Flotation tyre for a 1:32 toy tanker. The real tyre is 1,230 mm high, with slanted lugs that meet in a forward-pointing pattern. Both wheels of the toy must show the pattern pointing forward. We need 100,000 a year, two for each toy.

It goes on a PP hub, which cement doesn't hold. Measured from the tyre's middle plane, in mm, the hub has a 19.5 seat outboard of a ridge. The ridge is 22 across and lies 5.3 to 6.3 outboard. Ribs of nearly the same height run from it to 6.3 inboard, where a seat of about 19.2 follows. The tyre is pushed on from the inboard side by hand.

The tank beside it is a 46 cylinder, its axis 24.5 above the axle and 31.7 inboard of the tyre's middle. Keep 1 mm clear, with 0.4 of side play in the wheel.

At 1:32 the tyre is 38.5 mm across; I make it 17.5 mm wide. It has to stretch over a 22 mm ridge and then grip, so it is injection moulded in black TPE.

Two beads with a 19.1 mm bore sit on the hub's seats. Between them the tyre is hollow, 28.6 mm across and 12.8 mm wide, which takes the ridge and ribs with 0.1 mm to spare at each end. The hollow also avoids a thick lump that would cool slowly. To leave the core, the bore must stretch by half, which warm TPE does.

The mould parts at the crown. Thirty lugs on each side, 0.7 mm high, interlock there. Both sides are alike, so the same tyre can be turned over to point forward on either wheel, and one mould is enough.

Shoulders of 6 mm radius keep it about 1.9 mm from the tank with the wheel pushed fully inward.

The part in FreeCAD (millimetres):

```python
"""Tyre. About z. Both sides are alike, so that one moulding serves both wheels with its tread pointing forward."""

import math

import FreeCAD as App
import Part
from FreeCAD import Vector

PLAY = 0.1
TYRE_D = 38.5
TYRE_W = 17.5
SHOULDER_R = 6
BEAD_R = 1.2
LUGS, LUG_H, LUG_ROOT = 30, 0.7, 11
LUG_PLAN = ((3.3, -2), (4.6, -2), (4.6, 3.4), (0.9, 7), (-1.8, 9), (-4, 9), (-1.4, 6.7), (3.3, 2.4))
TYRE_BORE, HOLLOW_D, HOLLOW_W, HOLLOW_R = 19.1, 28.6, 12.8, 2  # hollow between two beads; the hub stretches the outer one 2% and the inner one about 0.5%

ORIGIN, AXIS = Vector(0, 0, 0), Vector(0, 0, 1)


def arc(x, z, r, start, end):
    """Arc in the XZ plane about (x, z), between two angles in radians."""
    points = [Vector(x + r * math.cos(a), 0, z + r * math.sin(a)) for a in (start, (start + end) / 2, end)]
    return Part.Arc(*points).toShape()


def tyre_section(crown_r, width):
    """Crowned tread, round shoulders and beads."""
    bore_r, side = TYRE_BORE / 2, width / 2
    # the shoulder's centre, and the angle at which it runs into the crown
    y = side - SHOULDER_R
    x = math.sqrt((crown_r - SHOULDER_R) ** 2 - y**2)
    crown_a = math.atan2(y, x)
    bead_x, bead_y = bore_r + BEAD_R, side - BEAD_R
    return Part.Face(
        Part.Wire(
            [
                Part.makeLine(Vector(bore_r, 0, bead_y), Vector(bore_r, 0, -bead_y)),
                arc(bead_x, -bead_y, BEAD_R, math.pi, 1.5 * math.pi),
                Part.makeLine(Vector(bead_x, 0, -side), Vector(x, 0, -side)),
                arc(x, -y, SHOULDER_R, -math.pi / 2, -crown_a),
                arc(0, 0, crown_r, -crown_a, crown_a),
                arc(x, y, SHOULDER_R, crown_a, math.pi / 2),
                Part.makeLine(Vector(x, 0, side), Vector(bead_x, 0, side)),
                arc(bead_x, bead_y, BEAD_R, math.pi / 2, math.pi),
            ]
        )
    )


plan = [Vector(LUG_ROOT, y, z) for y, z in LUG_PLAN]
lug = (
    tyre_section(TYRE_D / 2, TYRE_W - 2 * PLAY)
    .revolve(ORIGIN, AXIS, 360)
    .common(Part.Face(Part.makePolygon(plan + plan[:1])).extrude(Vector(TYRE_D / 2, 0, 0)))
    .removeSplitter()
)
facing = lug.mirror(ORIGIN, AXIS).rotated(ORIGIN, AXIS, 180 / LUGS)
places = [i * 360 / LUGS for i in range(LUGS)]
hollow = Part.makeCylinder(HOLLOW_D / 2, HOLLOW_W, Vector(0, 0, -HOLLOW_W / 2))
hollow = hollow.makeFillet(HOLLOW_R, [e for e in hollow.Edges if isinstance(e.Curve, Part.Circle)])
tyre = (
    tyre_section(TYRE_D / 2 - LUG_H, TYRE_W)
    .revolve(ORIGIN, AXIS, 360)
    .multiFuse([lug.rotated(ORIGIN, AXIS, a) for a in places])
    .removeSplitter()
    .multiFuse([facing.rotated(ORIGIN, AXIS, a) for a in places])
    .removeSplitter()
    .cut(hollow)
    .removeSplitter()
)

result = tyre
Part.show(result)
```
